Three 3 mm motor wires and a thin lamp lead come out of the open end of a drone's arm, a level tube of 25 mm outside and 23 mm inside diameter. The wires must turn up into the motor without chafing; the lead ends at the lamp. Measured from the centre of the tube's end, the motor's underside is 32 mm above the axis, and its wire notch, 13 mm across the arm and 7 mm along it, is centred 19 mm outboard. The motor floats on rubber and must not be touched; its mounting plate ends 10.5 mm outboard of the tube's end. A 3 mm upright dowel reaches 1.5 mm into the tube's bore from above, 14 mm inboard of the end. The part also closes the tube and holds a 5 mm lamp that shines outward and down. Make 400 a year for outdoor use in dry weather.

A curved duct with a changing section would need a cored mould. At 400 a year I print it in PA12 powder, which also insulates the wires.

The body starts at the tube's full 25 mm and narrows through a smooth bend to an oval of 18 × 14 mm. Its mouth is centred 19 mm outboard, under the notch, and opens about 13 × 9 mm for the three wires side by side. It ends 30.5 mm above the axis, which leaves the floating motor 1.5 mm.

An 18 mm spigot of 22.8 mm diameter is bonded in the 23 mm bore. Its wall is 1.5 mm. A slot 3.2 mm wide, open at the inner end, slides over the dowel, so the mouth points straight up before the adhesive sets. The lamp sits in a 5.2 mm hole in the outside of the bend, tilted 40° from straight down.

The duct's inner edges are rounded to a radius of 0.8 mm at the mouth and at the spigot's inner end, because the wires would chafe on square ones as they shake.

The part in CadQuery (millimetres):

```python
"""Arm elbow. Plugs the tube and leads the phase wires up to the motor; the slot in its spigot slides over the upright dowel in the tube."""

import math
import cadquery as cq

DOWEL_SLIP = 3.1
MOTOR_R = 560
ARM_D, TUBE_WALL = 25, 1
ARM_TO = MOTOR_R + 14
ELBOW_OUT, ELBOW_TOP, ELBOW_WALL, ELBOW_SPIGOT = 19, 30.5, 1.5, 18
ELBOW_ROUND = 0.8  # radius of the duct's inner edges at both ends, so that the wires don't chafe
LAMP_D, LAMP_AT, LAMP_TILT = 5, (14.2, -7.6), 40


def turned(point, angle):
    c, s = math.cos(math.radians(angle)), math.sin(math.radians(angle))
    return (point[0] * c - point[1] * s, point[0] * s + point[1] * c, *point[2:])


def elbow_body(wall):
    """From the tube's end, turning up to the motor: x, z, tilt, half depth, half width of each section."""
    r = ARM_D / 2
    rows = [(0, 0, 0, r, r), (5, 0.2, 8, r, r), (11.5, 2.6, 34, 11.4, 11.6), (17, 9.5, 64, 8.4, 10.2), (ELBOW_OUT, 19, 86, 7.2, 9.2), (ELBOW_OUT, ELBOW_TOP, 90, 7, 9)]
    sections = []
    for x, z, tilt, depth, width in rows:
        way = turned((1, 0), tilt)
        plane = cq.Plane(origin=(x, 0, z), xDir=(0, 1, 0), normal=(way[0], 0, way[1]))
        sections.append(cq.Workplane(plane).ellipse(width - wall, depth - wall - 0.01).val())
    return cq.Workplane(obj=cq.Solid.makeLoft(sections))


LAMP = cq.Plane(cq.Location((LAMP_AT[0], 0, LAMP_AT[1]), (0, 180 - LAMP_TILT, 0)))  # z points out of the elbow

bore = ARM_D / 2 - TUBE_WALL - 0.1
part = (
    elbow_body(0)
    .union(cq.Workplane("YZ").circle(bore).extrude(-ELBOW_SPIGOT))
    .faces("<X")
    .edges()
    .chamfer(0.4)
    .cut(elbow_body(ELBOW_WALL + 0.9))
    .cut(cq.Workplane("YZ").circle(bore - ELBOW_WALL).extrude(-ELBOW_SPIGOT))
)
ends = part.faces("<X").val(), part.faces(">Z").val()  # the spigot's inner end and the mouth
part = part.newObject([edge for end in ends for edge in end.innerWires()[0].Edges()]).fillet(ELBOW_ROUND)

slot = (
    cq.Workplane("XY")
    .center(-ELBOW_SPIGOT, 0)
    .slot2D(2 * (ELBOW_SPIGOT - ARM_TO + MOTOR_R + 2), DOWEL_SLIP + 0.1)
    .extrude(bore + 1)
)
lamp_hole = cq.Workplane(LAMP).circle(LAMP_D / 2 + 0.1).extrude(6, both=True)

result = part.cut(slot).cut(lamp_hole)
```
